Deck nuts on a skateboard sit close beside the truck's base. We need the socket for them, at the tip of a nylon stem 16.5 mm in diameter.

Measure from the stem's end face. Inward there is a hexagonal seat, 8.95 mm across flats and 12.5 mm deep with 1.3 mm corner radii, followed by a hole of 5.95 mm to 18.5 mm deep whose ribs can yield.

The nut is 9.53 mm across flats and 6 mm high, and its 4.83 mm screw may stand 7 mm beyond it. Free width round the nut is 15 mm, and the stem has to stay at least 15 mm above the nut's seat.

Torque reaches 6 N m. The tool lives outdoors and in bags. Plan for 50,000 a year.

Reach decides the outside. The stem is too wide for the 15 mm space, so the socket stands 17 mm out of it and is 13.5 mm across. That leaves 1.1 mm of steel at the hexagon's corners, so I use 42CrMo4, cold formed from wire, hardened and nickel-chrome plated.

The hexagon is 9.73 mm across flats, 0.2 mm over the nut, and 7 mm deep. A 6.5 mm relief for the screw's end stops 15 mm from the mouth, 2 mm short of the shoulder. The tail therefore stays solid: at 6 N m a 9 mm round would see 16 x 6,000 / (π x 9³) = 42 MPa.

The tail's hexagon is 9 mm across flats and 12 mm long, so it uses nearly the whole seat to spread the torque over the nylon. Its corners are blunt to clear the seat's radii. A 6 mm spigot, knurled after forming, continues to 18 mm and grips the ribs against pulling.

CAD program (FreeCAD, mm):

```python
"""Deck socket."""

import FreeCAD as App
import Part
from FreeCAD import Vector
from math import cos, radians, sin, tan

INCH = 25.4
EDGE = 0.5


class Tail:
    """What is pressed into an arm: a hexagon against turning, and beyond it a knurled spigot against prying and pulling."""

    def __init__(self, af, hex_l, spigot_d, length):
        self.af = af
        self.hex_l = hex_l
        self.spigot_d = spigot_d
        self.length = length


class Socket:
    def __init__(self, nut, d, length, hex_depth, relief_d, relief_depth, tail):
        self.nut = nut  # across flats
        self.d = d
        self.length = length  # outside the body
        self.hex_depth = hex_depth
        self.relief_d = relief_d  # room for the bolt's end
        self.relief_depth = relief_depth
        self.tail = tail


DECK_TAIL = Tail(af=9, hex_l=12, spigot_d=6, length=18)
TAIL_ROUND = 1.09
DECK = Socket(3 / 8 * INCH, d=13.5, length=17, hex_depth=7, relief_d=6.5, relief_depth=15, tail=DECK_TAIL)
NUT_PLAY, MOUTH, RELIEF_CONE = 0.2, 0.2, 1


def across_corners(af):
    return af / cos(radians(30))


def hexagon(af, z, height):
    """Upright hexagonal prism on the Z axis, with a corner on +X."""
    r = across_corners(af) / 2
    points = [Vector(r * cos(radians(a)), r * sin(radians(a)), z) for a in range(0, 360, 60)]
    return Part.Face(Part.makePolygon(points + points[:1])).extrude(Vector(0, 0, height))


def tail_profile(tail):
    """Half section of a tail, from its end to its shoulder at z = 0, before its flats are formed."""
    corner, spigot = TAIL_ROUND * tail.af / 2, tail.spigot_d / 2
    return [(0, -tail.length), (spigot - EDGE, -tail.length), (spigot, 2 * EDGE - tail.length), (spigot, -tail.hex_l - EDGE), (spigot + EDGE / 2, -tail.hex_l),
            (tail.af / 2 - EDGE, -tail.hex_l), (corner, 2 * EDGE - tail.hex_l), (corner, 0)]


def make_flats(tail):
    """What the die's hexagon takes off the round tail."""
    blank = Part.makeCylinder(tail.af, tail.hex_l, Vector(0, 0, -tail.hex_l))
    return blank.cut(hexagon(tail.af, -tail.hex_l, tail.hex_l))


def socket_profile(s):
    """Half section of a socket, from the end of its tail round to the floor of its relief."""
    r, flat, relief = s.d / 2, (s.nut + NUT_PLAY) / 2, s.relief_d / 2
    mouth, step, floor = across_corners(flat) + MOUTH, s.length - s.hex_depth, s.length - s.relief_depth
    return [*tail_profile(s.tail), (r, 0), (r, s.length - EDGE), (r - EDGE, s.length),
            (mouth, s.length), (flat, s.length - (mouth - flat) * tan(radians(30))), (flat, step),
            (relief, step - RELIEF_CONE), (relief, floor + RELIEF_CONE), (relief - RELIEF_CONE, floor), (0, floor)]


s = DECK

nut_hexagon = hexagon(s.nut + NUT_PLAY, s.length - s.hex_depth, s.hex_depth)

points = [Vector(x, 0, z) for x, z in socket_profile(s)]
section = Part.Face(Part.makePolygon(points + points[:1]))
body = section.revolve(Vector(0, 0, 0), Vector(0, 0, 1), 360)

result = body.cut(make_flats(s.tail)).cut(nut_hexagon).removeSplitter()
Part.show(result)
```
